A robot arm stands on a welded steel pedestal with four legs. This part joins one leg to a concrete floor.

- The leg is a square tube, 140 mm outside with an 8 mm wall. It leans 7° both ways and is cut level at its lower end. Its upper end is already closed.
- The leg is centred on the part and welded to it all round.
- M12 anchor studs stand in the floor before the pedestal is lowered onto them. Site crews tighten their nuts with a spanner and need room for a 24 mm washer beside the leg.
- The worst case is an emergency stop at full stretch. It tilts the pedestal with 30 kN m across a diagonal of 1,145 mm between feet, so one foot takes 26 kN, down or up.
- Indoor use, painted, moved to a new site several times a year.
- 600 a year.

The foot has to spread 26 kN and leave room for anchors beside a 140 mm leg. A flat plate does both, so it is cut by laser from S235, which welds readily to the leg.

Four 16 mm holes on a 168 mm square put the anchors off the leg's corners, 20 mm or more from the tube, so a 24 mm washer lies flat. The plate is 205 mm square, which leaves 18.5 mm from each hole's centre to the edge.

The holes are wide because the studs already stand in the floor: the usual 13.5 mm would give an M12 stud only 0.75 mm each way, and sixteen studs in concrete won't all stand that true under four welded feet. 16 mm gives 2 mm each way, with the studs set through a template; hardened 24 mm washers, 3 mm thick, still cover the holes. Beside a stud that stands 2 mm nearer the leg, the washer still leaves 6 mm for the weld.

In uplift each anchor pulls 6.5 kN, about 23 mm outside the leg's corner, or 25 mm where the stud stands at the far side of its hole. Across the 98 mm wide corner of a 12 mm plate that gives at most about 70 MPa, well inside S235.

A 20 mm hole in the middle vents the tube, which the weld would otherwise seal. The corners are rounded by 4 mm.

CAD program (build123d, mm):

```python
"""Pedestal foot."""

import math
from collections import namedtuple
from build123d import *

DRAFT, STOCK, LEAD_IN = 1.5, 4, 0.8
SLOT_PLAY, SLOT_TRAVEL = 0.03, 1  # a dowel that only clocks a piece stands in a slot that points at the first dowel or the pilot: its room across and along
PITCH = {3: 0.5, 4: 0.7, 5: 0.8, 6: 1, 8: 1.25, 10: 1.5, 12: 1.75, 16: 2, 20: 2.5}
CLEAR = {3: 3.4, 4: 4.5, 5: 5.5, 6: 6.6, 8: 9, 10: 11, 12: 13.5, 16: 17.5, 20: 22}
PEDESTAL_FOOT = 205
PEDESTAL_FOOT_T = 12
ANCHOR_HOLE = 16  # leaves an M12 stud that already stands in the floor 2 mm each way


def outline(*corners):
    """A polygon of corners (u, v), or (u, v, radius) where it is rounded."""
    if sum(a[0] * b[1] - a[1] * b[0] for a, b in zip(corners, corners[1:] + corners[:1])) < 0:
        corners = corners[::-1]
    turns = []
    for before, corner, after in zip(corners[-1:] + corners, corners, corners[1:] + corners[:1]):
        at = Vector(corner[:2])
        if len(corner) == 2:
            turns.append([at])
            continue
        a, b, radius = (Vector(before[:2]) - at).normalized(), (Vector(after[:2]) - at).normalized(), corner[2]
        half = math.acos(a.dot(b)) / 2
        leg, crown = radius / math.tan(half), radius / math.sin(half) - radius
        turns.append([at + a * leg, at + (a + b).normalized() * crown, at + b * leg])
    with BuildSketch() as sketch:
        with BuildLine():
            for turn, following in zip(turns, turns[1:] + turns[:1]):
                if len(turn) == 3:
                    ThreePointArc(*turn)
                Line(turn[-1], following[0])
        make_face()
    return sketch.sketch


def oblong(u0, u1, v0, v1, radius):
    return outline((u0, v0, radius), (u1, v0, radius), (u1, v1, radius), (u0, v1, radius))


def turned(*corners, at=Location()):
    """A solid of revolution about the z axis of at, from corners (radius, z)."""
    with BuildPart() as p:
        revolve(Plane.XZ * outline(*corners), Axis.Z)
    return at * p.part


def upright(sketch, z0, z1, edge=0, draft=DRAFT):
    """A sketch in x and y, drawn up from z0 to z1 with draft, its top edge rounded."""
    with BuildPart() as p:
        extrude(Plane.XY.offset(z0) * sketch, z1 - z0, taper=draft)
        if edge:
            fillet(p.edges().group_by(Axis.Z)[-1], edge)
    return p.part


def ring(bore, outside, width, z=0):
    return turned((bore / 2, z), (outside / 2, z), (outside / 2, z + width), (bore / 2, z + width))


Faced = namedtuple("Faced", "name at d inner stock", defaults=(0, STOCK + 2))  # a round face; inside inner there is no metal
Flat = namedtuple("Flat", "name at width height radius stock")  # an oblong face
Seat = namedtuple("Seat", "name at d depth inner lead", defaults=(0, LEAD_IN))  # a bore with a flat floor and a lead-in
Spigot = namedtuple("Spigot", "name at d height outer")  # stands on its shoulder, which is cleared out to outer
Back = namedtuple("Back", "name at d inner stock inside")  # a face turned away from the tool, reached through the bore or round the rim
Tapped = namedtuple("Tapped", "name at size depth through pitch", defaults=(False, None))
Drilled = namedtuple("Drilled", "name at d depth countersink", defaults=(0,))
Reamed = namedtuple("Reamed", "name at d depth")
DowelSlot = namedtuple("DowelSlot", "name at d depth")  # for a dowel of diameter d; it lies along the x axis of its place
Gauge = namedtuple("Gauge", "name at d depth")  # reamed in a jig, down to a twist drill's point
Spotface = namedtuple("Spotface", "name at d height")
MOUTH, REAM_STOCK = 1.5, 0.25  # holes start this far above their face; a reamer's share of the diameter
POINT, TWIST_POINT = math.tan(math.radians(20)), math.tan(math.radians(31))  # drill points of 140 and 118 degrees, by radius


def thread_pitch(cut):
    return cut.pitch or PITCH[cut.size]


def drill_of(cut):
    """Diameter and full depth of the drill that opens a hole."""
    if isinstance(cut, Tapped):
        return cut.size - thread_pitch(cut), cut.depth + 2 * thread_pitch(cut)
    return (cut.d - REAM_STOCK, cut.depth + 1) if isinstance(cut, (Reamed, Gauge)) else (cut.d, cut.depth)


def swarf(cut):
    """The metal that one feature takes away."""
    if isinstance(cut, Flat):
        return upright(oblong(-cut.width / 2, cut.width / 2, -cut.height / 2, cut.height / 2, cut.radius), 0, cut.stock, draft=0)
    if isinstance(cut, DowelSlot):
        with BuildPart() as p:
            with BuildSketch():
                SlotCenterToCenter(SLOT_TRAVEL, cut.d + SLOT_PLAY)
            extrude(amount=-cut.depth)
        return p.part
    r = (cut.size if isinstance(cut, Tapped) else cut.d) / 2
    if isinstance(cut, Faced):
        return ring(0, cut.d, cut.stock)
    if isinstance(cut, Spotface):
        return ring(0, cut.d, cut.height)
    if isinstance(cut, Back):
        return ring(cut.inner, cut.d, -cut.stock)
    if isinstance(cut, Seat):
        mouth = ((r, -cut.lead), (r + cut.lead, 0)) if cut.lead else ((r, 0),)
        return turned((0, -cut.depth), (r, -cut.depth), *mouth, (0, 0))
    if isinstance(cut, Spigot):
        return turned((r, 0), (cut.outer / 2, 0), (cut.outer / 2, cut.height), (r - LEAD_IN, cut.height), (r, cut.height - LEAD_IN))
    if isinstance(cut, Gauge):
        return turned((0, -cut.depth - r * TWIST_POINT), (r, -cut.depth), (r, MOUTH), (0, MOUTH))
    d, depth = drill_of(cut)
    step = () if isinstance(cut, Drilled) else ((d / 2, -cut.depth), (r, -cut.depth))
    if isinstance(cut, Drilled) and cut.countersink:
        r = cut.countersink / 2
        step = (d / 2, d / 2 - r), (r, 0)
    return turned((0, -depth - d / 2 * POINT), (d / 2, -depth), *step, (r, MOUTH), (0, MOUTH))


def machine(cuts):
    """Cuts a table of features into the part that is being built."""
    for cut in cuts:
        tool = swarf(cut)
        add([place * tool for place in cut.at], mode=Mode.SUBTRACT)


def pedestal_foot_outline():
    with BuildSketch() as sketch:
        RectangleRounded(PEDESTAL_FOOT, PEDESTAL_FOOT, 4)
        with GridLocations(168, 168, 2, 2):  # for floor anchors
            Circle(ANCHOR_HOLE / 2, mode=Mode.SUBTRACT)
        Circle(10, mode=Mode.SUBTRACT)  # vents the leg
    return sketch.sketch


sketch = pedestal_foot_outline()
thickness = PEDESTAL_FOOT_T
cuts = ()

with BuildPart() as p:
    extrude(sketch, thickness, dir=(0, 0, 1))
    machine(cuts)

result = p.part
```
